A camera films two watches on a robot's dummy wrist. It rides on a flat bar at the wrist's foot and has to be raised to see both.

Measured from the bar's top face:
- The watch centres are 48 and 102 mm up. The lens axis should lie within 10 mm of their middle, 75.
- The camera's base is 38 × 40 mm, with its lens axis 18 mm above it. It has two M4 threads, 7 deep and 16 apart.
- The bar is 38 wide and 10 thick, with two 4.5 mm holes to match.
- Camera, lens and plug weigh 0.17 kg and are swung about at every test, so the picture must not shake.
- The part may weigh 200 g, since the arm's payload is limited.
- Up to ten are needed a year.

A solid block is the stiffest way to bridge the gap, and the mass allows it: 34 × 32 × 50 mm of aluminium weighs about 143 g.

At 50 mm high it puts the lens axis at 68 mm, 7 below the middle of the watches and inside the 10 allowed. The height also suits a stock screw. An M4 × 65 passes the 10 mm bar and the block, and has 5 mm left for the camera's 7 mm threads.

Two 4.5 mm holes run right through, 16 mm apart. The same pair of screws clamps bar, block and camera together, so the block needs no threads, and two screws keep the camera from turning. The footprint stays just inside the bar's width and the camera's base.

For ten a year it is milled from 6061 bar in two set-ups, tumbled and anodised.

The model, in build123d:

```python
"""Camera block."""

from types import SimpleNamespace as Sizes
from build123d import *

CLEAR = {2.5: 2.9, 3: 3.4, 4: 4.5, 5: 5.5, 6: 6.6, 8: 9}
BLOCK = Sizes(at=167, long=32, half=17, high=50, screws=[(159, 0), (175, 0)])
CENTRE = [(0, 0)]
DOWN = (Align.CENTER, Align.CENTER, Align.MAX)


def spots(way, level, points=CENTRE):
    """Places on the face that looks toward way ("+y") at that level; points are given on the other two axes."""
    k = "xyz".index(way[1])
    normal = [float(way[0] + "1") * (i == k) for i in range(3)]
    return [Location(Plane((*p[:k], level, *p[k:]), (0, 1, 0) if k == 0 else (1, 0, 0), normal)) for p in points]


def block(x0, x1, y0, y1, z0, z1, edge=0.0):
    with BuildPart() as part:
        with Locations(((x0 + x1) / 2, (y0 + y1) / 2, (z0 + z1) / 2)):
            Box(abs(x1 - x0), abs(y1 - y0), abs(z1 - z0))
        if edge:
            fillet(part.edges(), edge)
    return part.part


def holes(places, d, depth):
    with Locations(*places):
        Cylinder(d / 2, depth, align=DOWN, mode=Mode.SUBTRACT)


with BuildPart() as spacer:
    add(block(BLOCK.at - BLOCK.long / 2, BLOCK.at + BLOCK.long / 2, -BLOCK.half, BLOCK.half, 0, BLOCK.high))
    holes(spots("+z", BLOCK.high, BLOCK.screws), CLEAR[4], BLOCK.high)

result = spacer.part
```
